Behind a small locked flap in the rear hatch of a patrol robot are its switches; a part behind the hatch must stop the flap, hinge it and hold its lock. The hatch is 4 mm thick with an inner radius of about 333 mm, and its opening is 84 mm wide with 4 mm corners, from 318 to 390 mm above the floor. The flap is 4 mm thick and closes flush. Its 7 mm hinge knuckle is 46 mm wide and turns on a 3 mm pin, 60 mm long, whose level axis lies in the hatch's outer surface at a height of 322.5 mm. The lock sits at 362 mm; its cam turns upward to 393 mm, with its near face 10.1 mm below the outer surface. Sixty robots a year need one each, and no screw should show outside.

Stop, hinge eyes and lock keeper all belong round one opening on a curved wall, so I make them as one piece. Printed in PA12 it needs no tool, and the curve costs nothing.

It is a frame 5 mm thick that follows the inside of the hatch. It laps the hatch by 12 mm all round, which gives 108 × 96 − 84 × 72 = 4,320 mm² for adhesive and no visible screws. Inside the opening a 4 mm ledge stops the flap when it is flush.

Two eyes, each 14.7 mm long, stand through the opening beside the knuckle with 0.3 mm of play. Their bores are 3.2 mm, and the pin enters each by 6.7 mm, where it is bonded.

The frame's back lies 9.1 mm below the outer surface, so the cam passes it with 1 mm to spare and catches 7 mm of the frame's upper side.

The model, in OpenSCAD:

```openscad
// Cover frame.

$fn = 96;

SKIN = [[340, 160, -0.01], [337, 360, -0.02566], [330, 530, -0.0583]];  // radius, height, slope
WALL = 4;
SEAM = 1;
BOND = 0.1;
// the locked flap in the rear hatch
DOOR_W = 84;
DOOR_LOW = 318;
DOOR_TOP = 390;
DOOR_CORNER = 4;
KNUCKLE_D = 7;
KNUCKLE_L = 46;
DOOR_PIN_D = 3;
DOOR_LAP = 12;
DOOR_LEDGE = 4;
FRAME_T = 5;
FAR = 450;

// The skin's radius at a height: a cubic between the points of SKIN
function skin_at(z) =
    let (i = z < SKIN[1][1] ? 0 : 1,
         a = SKIN[i],
         b = SKIN[i + 1],
         h = b[1] - a[1],
         t = (z - a[1]) / h)
    a[0] * (1 + 2 * t) * (1 - t) * (1 - t)
    + b[0] * t * t * (3 - 2 * t)
    + h * t * (1 - t) * (a[2] * (1 - t) - b[2] * t);

// How far the skin leans inward at a height
function lean_at(z) = atan(skin_at(z - 0.5) - skin_at(z + 0.5));

// A point of the meridian at a depth under the skin
function beneath(z, depth) =
    [skin_at(z) - depth * cos(lean_at(z)), z - depth * sin(lean_at(z))];

// A wall under the skin, around the door only
module body(depth, wall) {
    low = DOOR_LOW - DOOR_LAP - 6;
    high = DOOR_TOP + DOOR_LAP + 6;
    rotate([0, 0, -105])
        rotate_extrude(angle = 30, $fn = 720)
            polygon(concat(
                [for (z = [low : 4 : high]) beneath(z, depth)],
                [for (z = [high : -4 : low]) beneath(z, depth + wall)]
            ));
}

module door_outline(lap = 0) {
    translate([0, (DOOR_LOW + DOOR_TOP) / 2])
        offset(r = DOOR_CORNER)
            square([DOOR_W + 2 * lap - 2 * DOOR_CORNER,
                    DOOR_TOP - DOOR_LOW + 2 * lap - 2 * DOOR_CORNER], center = true);
}

module eye() {
    linear_extrude((DOOR_W - KNUCKLE_L) / 2 - DOOR_CORNER - 0.3)
        difference() {
            union() {
                circle(d = KNUCKLE_D);
                translate([0, -KNUCKLE_D / 2])
                    square([WALL + FRAME_T, KNUCKLE_D]);
            }
            circle(r = DOOR_PIN_D / 2 + BOND);
        }
}

// Puts the hinge's axis on z, with x pointing inward
module door_hinge() {
    z = DOOR_LOW + SEAM + KNUCKLE_D / 2;
    translate([0, -skin_at(z), z])
        rotate([90 - lean_at(z), 0, 0])
            rotate([0, 90, 0])
                children();
}

// Bonded behind the hatch: the flap's stop, the eyes of its hinge and the keeper of its lock
union() {
    intersection() {
        body(WALL + BOND, FRAME_T);
        rotate([90, 0, 0])
            linear_extrude(FAR)
                difference() {
                    door_outline(DOOR_LAP);
                    door_outline(-DOOR_LEDGE);
                }
    }
    door_hinge()
        for (x = [KNUCKLE_L / 2 + 0.3, -DOOR_W / 2 + DOOR_CORNER])
            translate([0, 0, x])
                eye();
}
```
